- Steadies a cable harness where it rises out of a robot's turret toward the moving arm.
- It sits on top of an upright web 22 mm thick, with two M6 threads 64 mm apart on the web's middle line.
- The harness runs vertically, centred between the screws and 46 mm behind their line. Its sleeve is 36 mm across.
- A split rubber grommet holds the sleeve. It fits a round hole of 46 mm in a 6 mm wall.
- The harness arrives finished, with plugs that won't go through the hole together.
- Pull from the arm's movement: allow 100 N in any direction.
- 400 a year, visible from outside.

The plugs can't pass a closed hole together, so the hole needs a gate. The 46 mm hole opens to the rear through a slot 37 mm wide. The 36 mm sleeve passes it, but the grommet, once closed round the sleeve, is wider and stays in.

The part is flat, laser-cut from S235 and painted. It is 6 mm thick to suit the grommet's groove. The outline is 88 × 93 mm, flush with the web's front face, and leaves 21 mm of steel on each side of the hole.

The hole's centre overhangs the web by 35 mm. A vertical pull of 100 N gives 100 × 35 / (88 × 6² / 6) ≈ 7 MPa at the web's edge, so no fold or rib is needed. Two 6.6 mm holes take the screws.

CAD program (build123d, mm):

```python
"""Harness guide. The origin is on the harness's axis at the height of the web's top; y points to the rear and z up."""

import math
from types import SimpleNamespace as Sizes
from build123d import *

CLEAR = {3: 3.4, 4: 4.5, 5: 5.5, 6: 6.6, 8: 9, 10: 11, 12: 13.5, 20: 22}
TURRET = Sizes(d=625, skirt=220, mark=12, deck=286, wall=11, boss=324, pad=274, ribs=250, ring=296, inner=122, outer=180, lug=958, web_y=-262, web_top=435, web_t=22, box=(106, 380, -298))
HARNESS_Y = -205
GUIDE = Sizes(w=88, t=6, hole=46, gate=37, screws=64)


def sin(a):
    return math.sin(math.radians(a))


def tan(a):
    return math.tan(math.radians(a))


def outline(points):
    """A face from corners (u, v); a third number is the corner's radius, or its chamfer if negative."""
    corners = []
    for before, here, after in zip(points[-1:] + points[:-1], points, points[1:] + points[:1]):
        p, size = Vector(*here[:2]), here[2] if len(here) > 2 else 0
        a, b = (Vector(*before[:2]) - p).normalized(), (Vector(*after[:2]) - p).normalized()
        half = a.get_angle(b) / 2
        leg = size / tan(half) if size > 0 else -size
        corners.append((p + a * leg, p + (a + b).normalized() * (size / sin(half) - size) if size > 0 else None, p + b * leg))
    edges = []
    for (start, middle, end), following in zip(corners, corners[1:] + corners[:1]):
        if (end - start).length > 1e-6:
            edges.append(Edge.make_three_point_arc(start, middle, end) if middle is not None else Edge.make_line(start, end))
        if (following[0] - end).length > 1e-6:
            edges.append(Edge.make_line(end, following[0]))
    face = Face(Wire(edges))
    return face if face.normal_at().Z > 0 else -face


def oblong(u0, u1, v0, v1, r=0):
    return outline([(u0, v0, r), (u1, v0, r), (u1, v1, r), (u0, v1, r)])


def slab(face, z0, z1, plane=Plane.XY, draft=0):
    """The face drawn from z0 to z1, narrowing by draft."""
    face = Pos(0, 0, z0) * (face if z1 > z0 else -face)
    return plane * (Solid.extrude_taper(face, (0, 0, z1 - z0), draft) if draft else Solid.extrude(face, (0, 0, z1 - z0)))


GUIDE_SCREWS = [(s * GUIDE.screws / 2, TURRET.web_y + TURRET.web_t / 2 - HARNESS_Y) for s in (-1, 1)]


def harness_guide_outline():
    return oblong(-GUIDE.w / 2, GUIDE.w / 2, TURRET.web_y - HARNESS_Y, 36, 8)


with BuildPart() as guide:
    extrude(harness_guide_outline(), amount=GUIDE.t)
    Hole(GUIDE.hole / 2)
    add(slab(oblong(-GUIDE.gate / 2, GUIDE.gate / 2, 0, GUIDE.w), 0, GUIDE.t), mode=Mode.SUBTRACT)  # the finished harness is laid in from behind
    with Locations(*GUIDE_SCREWS):
        Hole(CLEAR[6] / 2)

result = guide.part
```
